Please design the middle length of our drone's hull, 20 a year. Datum: x forward, y left, z up, in mm. It runs from x -78 to 176 and y ±260 on the agreed outer lines.

- Each end meets a 3 mm bulkhead centred on the end plane, then the nose or tail. These have eight 5.5 x 4.5 slots, near y ±60 and ±214.
- Wing stubs are bonded on at y ±260; cables and air must pass.
- A 22 mm spar crosses at x -60, z 0, bringing about 49 N m from each wing.
- A payload box, 200 x 275 x 135, drops in from above. Its floor is centred at x 61, z -71.5, pitched 5° nose up, with four 8 mm cones below on 140 x 160. It presses down with 45 N.
- A circuit board with holes on 100 x 44 stands left of the box.
- A flush, sealed hatch covers the bay, on six quarter-turn studs.
- The arming plug's socket sits lengthwise in the top skin at x -15, y 176. Its body is 44 x 20 x 30, its flange 62 x 24, on two M3 screws 54 apart.
- A cable clip is held right of the box by an M4 screw at x 59, z 33.

There's no money for moulds, and it must be light.

The hull is curved outside and crowded inside, and 20 a year won't pay for a mould. I print it in PA12 powder, with a 1 mm skin and 1.5 mm end ribs, then fill and paint it.

Two 1.5 mm walls at y ±166 flank the bay and tie top to bottom. The spar runs through them in a 22.3 mm bore, thickened to 27 mm at each wall. The right wall has two large windows; the left keeps more material because the board's four bosses stand on it. Windows and the openings to the stubs also let the powder out.

Two 2 mm keels at y ±80 carry the box on cups with 0.4 mm of play. The opening is 205 x 279, and a sunken 14 mm ledge round it takes seal and hatch. Eight 4 mm pegs at each end enter the neighbours' slots, so the seams line up despite print shrinkage.

CAD program (CadQuery, mm):

```python
"""Centre shell."""

import math
import cadquery as cq

WALL = 1
RIB = 1.2
END_RIB = 1.5
PLY = 3
EDGE = 0.7  # half the thickness of the trailing edge
STATIONS = (0.05, 0.2, 0.4, 0.6, 0.75, 0.9)  # fractions of the chord at which a section's heights are given
FOIL = (4.2, 7.0, 7.1, 5.2, 3.3, 1.3, 2.7, 4.1, 4.3, 3.8, 2.9, 1.4)  # reflexed section, % of chord above and below
BODY_Y = 260
BOOM_Y = 360
ROOT_Y = 395
TIP_Y = 1122
BOOM_CHORD = (197, -210, -3, -3)  # x of the leading and trailing edge, then their z
TIP_CHORD = (-219, -401, 13, 18)
ROOT_SWELL = (0, 0, 0.6, 2, 2.5, 1.5)  # the upper skin fills out from the wing's root to the body
BODY = [  # guide rows of the centre body: y, chord as above, half height of the tail face, heights above and below
    (0, 459, -319, -6, 0, 35, 46, 90, 92, 75, 58, 42, 36, 53, 78, 93, 77, 45),
    (24, 454, -319, -6, 0, 28, 47, 90, 91, 74, 57, 40, 36, 53, 78, 93, 76, 43),
    (44, 446, -319, -6, 0, EDGE, 47, 89, 90, 74, 57, 34, 35, 52, 77, 92, 75, 41),
    (82, 420, -240, -6, -2, EDGE, 43, 86, 89, 78, 64, 36, 30, 47, 73, 92, 85, 47),
    (136, 352, -196, -6, -5, EDGE, 28, 66, 88, 80, 69, 27, 20, 40, 72, 87, 82, 32),
    (178, 301, -176, -7, -8, EDGE, 16, 36, 50, 48, 33, 9, 11, 24, 41, 51, 37, 9),
]
BODY_BLEND = 40  # pitch of the rows over which the body runs out into the wing
FRONT_X, REAR_X = 176, -78  # the bulkheads; the skin has seams here and at BODY_Y
FLANGE = 8  # bonding flange beside a bulkhead
SEAM_PEG, SEAM_PEG_Y = (4, 7), (60, 215)  # pegs that register nose, tail and bulkheads on the centre shell
SPAR_X = -60
SPAR_D = 22
BOND = 0.3  # play across what is bonded in a printed or laser-cut piece
SLIDE = 0.4  # play across what slides in a printed piece
HATCH = (-54, 151, 139.5, 6)  # rear, front, half width, corner radius
HATCH_STUDS = [(-63, 80), (48, 149.5), (160, 80)]
LEDGE = 14
LEDGE_TOP = 3
LEDGE_BOTTOM = 4.2
HATCH_SEAT = 3.6
DRAIN_D, DRAIN_X = 4, 5  # where water gathers
FINGER_DISH = (112, 157)
DISH_D, DISH_DEPTH = (26, 17), 7
RECEPTACLE = (8, 7)
CARGO_AT = (61, 0, -71.5)
CARGO_PITCH = 5
CARGO_PEGS, CARGO_PEG = (140, 160), (8, 6, 6)  # cones that drop into cups on the keels: root, tip, length
KEEL_Y = CARGO_PEGS[1] / 2
BAY_WALL_Y = 166
WALL_CLIP_AT = (59, 22)  # P-clip on the bay's right wall
CLIP_SCREW = 11
POWER_PLUG = (44, 20, 30)
POWER_FLANGE, POWER_SCREWS = (62, 24, 2.5), [(27, 0), (-27, 0)]
ARMING_AT = (-15, 176)
BUS_AT = (80, -16)
BUS_BOSS = 3
BUS_HOLES = [(x, y) for x in (43.75, -56.25) for y in (13.5, -30.5)]
FAR = 600  # beyond any section


def mix(a, b, t):
    return tuple(p + (q - p) * t for p, q in zip(a, b))


def foil(y, lead, trail, z_lead, z_trail):
    return (y, lead, trail, z_lead, z_trail, EDGE, *(h * (lead - trail) / 100 for h in FOIL))


def wing_row(y):
    row = foil(y, *mix(BOOM_CHORD, TIP_CHORD, (y - BOOM_Y) / (TIP_Y - BOOM_Y)))
    inboard = max(ROOT_Y - y, 0) / (ROOT_Y - BODY_Y)
    return (*row[:6], *(h + inboard * swell for h, swell in zip(row[6:12], ROOT_SWELL)), *row[12:])


def on_row(row, a):
    """A point of a section: a runs from -1 (trailing edge, below) through 0 (leading edge) to 1 (above)."""
    y, lead, trail, z_lead, z_trail, edge = row[:6]
    u = a * a
    fullness = sum((h - s * edge) / (math.sqrt(s) * (1 - s)) * math.prod((u - o) / (s - o) for o in STATIONS if o != s)
                   for s, h in zip(STATIONS, row[6:12] if a >= 0 else row[12:]))
    return cq.Vector(lead + (trail - lead) * u, y,
                     z_lead + (z_trail - z_lead) * u + a * ((1 - u) * fullness + abs(a) * edge))


def on_body(s, a):
    """The centre body, faired along its guide rows; s counts rows from the centre line."""
    rows = [(-BODY[1][0], *BODY[1][1:]), *BODY, *(wing_row(BODY_Y + BODY_BLEND * k) for k in (-1, 0, 1, 2))]
    k, t = int(abs(s)), abs(s) % 1
    weights = ((1 - t) ** 3, 3 * t**3 - 6 * t**2 + 4, -3 * t**3 + 3 * t**2 + 3 * t + 1, t**3)
    y, *rest = [sum(w * v for w, v in zip(weights, column)) / 6 for column in zip(*rows[k:k + 4])]
    return on_row((math.copysign(y, s), *rest), a)


def profile(s, depth):
    """A section of the body, set in by depth; it stops short of the thin trailing edge."""
    chord = on_body(s, 0) - on_body(s, 1)
    across = (on_body(s, 0.5) - on_body(s, -0.5)).cross(chord).normalized()
    last, steps = math.sqrt(1 - 10 * depth / chord.Length), list(range(33))

    def inset(a):
        normal = (on_body(s + 1e-3, a) - on_body(s, a)).cross(on_body(s, a + 1e-4) - on_body(s, a - 1e-4)).normalized()
        flat = normal - across * normal.dot(across)
        return on_body(s, a) - flat * (depth / flat.dot(flat))

    upper, lower = ([inset(side * last * k / steps[-1]) for k in steps] for side in (1, -1))
    return cq.Wire.assembleEdges([
        cq.Edge.makeSpline(upper, parameters=steps),
        cq.Edge.makeLine(upper[-1], lower[-1]),
        cq.Edge.makeSpline(lower[::-1], parameters=steps),
    ])


def body_skin(depth=0):
    count = 2 * (len(BODY) + 1)
    return cq.Workplane(obj=cq.Solid.makeLoft([profile(k / 2, depth) for k in range(-count, count + 1)]))


def skin_point(x, y, side=1):
    """Where the centre body's upper (1) or lower (-1) skin lies at x, y."""
    low, high = -len(BODY) - 1, len(BODY) + 1
    while high - low > 1e-6:
        s = (low + high) / 2
        low, high = (s, high) if on_body(s, 0).y < y else (low, s)
    lead, trail = on_body(s, 0).x, on_body(s, 1).x
    return cq.Vector(x, y, on_body(s, side * math.sqrt((lead - x) / (lead - trail))).z)


def deck(x, y, side=1):
    """The plane that touches the skin there, z outward."""
    along = skin_point(x + 1, y, side) - skin_point(x - 1, y, side)
    across = skin_point(x, y + 1, side) - skin_point(x, y - 1, side)
    return cq.Plane(skin_point(x, y, side), along, along.cross(across) * side)


def block(x=(-FAR, FAR), y=(-FAR, FAR), z=(-FAR, FAR), on="XY"):
    return (cq.Workplane(on).workplane(offset=z[0]).moveTo(x[0], y[0])
            .rect(x[1] - x[0], y[1] - y[0], centered=False).extrude(z[1] - z[0]))


def about(middle, width):
    return middle - width / 2, middle + width / 2


def rod(plane, d, start, end, at=((0, 0),)):
    return cq.Workplane(plane).workplane(offset=start).pushPoints(list(at)).circle(d / 2).extrude(end - start)


def cone(plane, d0, d1, start, end, at=(0, 0)):
    foot = plane.toWorldCoords((*at, start))
    return cq.Workplane(obj=cq.Solid.makeCone(d0 / 2, d1 / 2, end - start, foot, plane.zDir))


def peg(plane, d, length):
    """It stands on the plane and has a lead-in."""
    return rod(plane, d, -1, length - 2).union(cone(plane, d, d - 2, length - 2, length))


def grid(pitch):
    return [(i * pitch[0] / 2, j * pitch[1] / 2) for i in (1, -1) for j in (1, -1)]


CARGO_FLOOR = cq.Plane(cq.Location(CARGO_AT, (0, -CARGO_PITCH, 0)))
ARMING_SEAT = cq.Workplane(deck(*ARMING_AT)).workplane(offset=POWER_FLANGE[2] + 1).plane
BUS_SEAT = cq.Plane((BUS_AT[0], BAY_WALL_Y - END_RIB / 2 - BUS_BOSS, BUS_AT[1]), (1, 0, 0), (0, -1, 0))
CLIP_SEAT = cq.Plane((WALL_CLIP_AT[0], END_RIB / 2 - BAY_WALL_Y, WALL_CLIP_AT[1] + CLIP_SCREW), (0, 0, 1), (0, 1, 0))


def frame_outline(x, inset):
    """The body's section at x, set in from the skin, as a chain of arcs; the sketch's x is the aircraft's y."""
    end = BODY_Y - END_RIB - inset
    rims = []
    for side in (1, -1):
        half = [deck(x, end * k / 12, side).toWorldCoords((0, 0, -inset)) for k in range(13)]
        rims.append([(-p.y, p.z) for p in half[:0:-1]] + [(p.y, p.z) for p in half])
    upper, lower = rims[0][::-1], rims[1]
    outline = cq.Workplane("YZ", origin=(x, 0, 0)).moveTo(*lower[0])
    for k in range(0, len(lower) - 1, 2):
        outline = outline.threePointArc(lower[k + 1], lower[k + 2])
    outline = outline.lineTo(*upper[0])
    for k in range(0, len(upper) - 1, 2):
        outline = outline.threePointArc(upper[k + 1], upper[k + 2])
    return outline.close()


def hatch_prism(grow):
    rear, front, half, radius = HATCH
    return (block(x=(rear - grow, front + grow), y=about(0, 2 * (half + grow)), z=(5, 105))
            .edges("|Z").fillet(radius + grow))


def seam_pegs(x):
    """The y and z of the pegs that pass the bulkhead at x."""
    spots = [deck(x, y, face).toWorldCoords((0, 0, -FLANGE)) for y in SEAM_PEG_Y for face in (1, -1)]
    return [(side * round(p.y), round(p.z)) for p in spots for side in (1, -1)]


def bulkhead_flange(x, way):
    """The flange on one side of a bulkhead, with a lug for each peg"""
    start = x + way * PLY / 2
    lugs = rod(cq.Plane.named("YZ", origin=(x, 0, 0)), 11, -3 * PLY, 3 * PLY, seam_pegs(x))
    opening = frame_outline(x, FLANGE).extrude(2 * PLY, both=True).cut(lugs)
    return block(x=sorted((start, start + way * END_RIB))).cut(opening)


def hatch_anchors():
    """The bosses under the hatch's ledge, and their blind holes; there is also a dish to lift the hatch by"""
    depth = HATCH_SEAT + RECEPTACLE[1]
    bosses, holes = cq.Workplane(), cq.Workplane()
    for x, y in HATCH_STUDS:
        for side in (1, -1):
            seat = deck(x, side * y)
            bosses.add(rod(seat, 12, -depth - END_RIB, 1))
            holes.add(rod(seat, 9, -HATCH_SEAT, 1).union(rod(seat, RECEPTACLE[0], -depth, 0)))
    seat, (mouth, floor) = deck(*FINGER_DISH), DISH_D
    bosses.add(cone(seat, floor + 2, mouth + 3, -DISH_DEPTH - RIB, 1))
    holes.add(cone(seat, floor, mouth, -DISH_DEPTH, 1))
    return bosses, holes


def body_shell(x0, x1, inside):
    """A length of the centre body: skin, end ribs, flanges, the hatch's ledge with its bosses, and what stands inside."""
    bosses, holes = hatch_anchors()
    room = (
        body_skin(WALL)
        .intersect(block(x=(x0 - 1, x1 + 1), y=about(0, 2 * (BODY_Y - END_RIB))))
        .cut(hatch_prism(LEDGE + 2.5).cut(body_skin(LEDGE_BOTTOM)))
        .cut(bosses)
        .cut(bulkhead_flange(x0, 1))
        .cut(bulkhead_flange(x1, -1))
        .cut(inside)
    )
    return (
        body_skin()
        .intersect(block(x=(x0, x1)))
        .cut(hatch_prism(LEDGE).cut(body_skin(LEDGE_TOP)))
        .cut(room)
        .cut(hatch_prism(0))
        .cut(holes)
        .cut(rod("XY", DRAIN_D, -FAR, 0, [(DRAIN_X, 0)]))
    )


def stub_passage(y):
    """Cable and air way between the body and a wing stub"""
    return (cq.Workplane("XZ", origin=(0, y, 0))
            .pushPoints([(0, -4)]).slot2D(76, 26)
            .pushPoints([(102, 0)]).slot2D(108, 32)
            .extrude(END_RIB + 1, both=True))


spar = cq.Plane((SPAR_X, 0, 0), (1, 0, 0), (0, 1, 0))
between = (REAR_X + PLY - 1, FRONT_X - PLY + 1)
windows = {1: [(-15, -6, 48, 84, 8), (68, 41.5, 52, 13, 6), (158, 16, 16, 24, 7)],  # x, z, length, height, radius
           -1: [(8, -6, 88, 84, 24), (110, -2, 88, 84, 24)]}

inside = (
    block(x=between, y=about(BAY_WALL_Y, END_RIB))  # side wall of the cargo bay
    .union(rod(spar, SPAR_D + 5, *about(BAY_WALL_Y, 12)))
    .union(block(x=about(SPAR_X, SPAR_D + 8), y=(BODY_Y - 8, BODY_Y)))
    .union(block(x=between, y=about(KEEL_Y, 2)).intersect(block(z=(-FAR, 0), on=CARGO_FLOOR)))
    .union(block(x=(between[0], -43), y=about(KEEL_Y, 2), z=(-FAR, -68)))  # the keel deepens behind the cargo box
    .union(rod(CARGO_FLOOR, CARGO_PEG[0] + 5, -40, 0, grid(CARGO_PEGS)[::2]))
    .mirror("XZ", union=True)
)
for side, openings in windows.items():
    for x, z, length, height, radius in openings:
        inside = inside.cut(
            block(x=about(x, length), y=about(side * BAY_WALL_Y, 2 * END_RIB), z=about(z, height))
            .edges("|Y").fillet(radius)
        )
inside = inside.union(rod(CLIP_SEAT, 10, -10, -0.5)).union(rod(BUS_SEAT, 9, -7, 0, BUS_HOLES))

pegs = cq.Workplane()
for x, way in ((FRONT_X, 1), (REAR_X, -1)):
    for y, z in seam_pegs(x):
        pegs.add(peg(cq.Plane((x - way * PLY / 2, y, z), (0, 0, 1), (way, 0, 0)), *SEAM_PEG))

root, tip, length = CARGO_PEG
cups = cq.Workplane()
for at in grid(CARGO_PEGS):
    cups.add(cone(CARGO_FLOOR, tip + SLIDE, root + SLIDE, -length - SLIDE, 0, at))

# pad of the arming socket
pad = (
    block(x=about(0, POWER_FLANGE[0] + 2), y=about(0, POWER_FLANGE[1] + 2),
          z=(-POWER_FLANGE[2] - 8, -POWER_FLANGE[2]), on=ARMING_SEAT)
    .edges(cq.selectors.ParallelDirSelector(ARMING_SEAT.zDir)).fillet(4)
)
# for a power socket and its two inserts
socket = block(x=about(0, POWER_PLUG[0] + 2 * SLIDE), y=about(0, POWER_PLUG[1] + 2 * SLIDE),
               z=(-POWER_PLUG[2] - 1, 0), on=ARMING_SEAT)
inserts = rod(ARMING_SEAT, 4, -POWER_FLANGE[2] - 6.5, 0, POWER_SCREWS)

result = (
    body_shell(REAR_X, FRONT_X, inside)
    .union(pegs)
    .cut(rod(spar, SPAR_D + BOND, -FAR, FAR))
    .cut(stub_passage(BODY_Y))
    .cut(stub_passage(-BODY_Y))
    .cut(cups)
    .union(pad)
    .cut(socket)
    .cut(inserts)
    .cut(rod(BUS_SEAT, 4, -5.5, 0, BUS_HOLES))
    .cut(rod(CLIP_SEAT, 5, -7.5, 0))
)
```
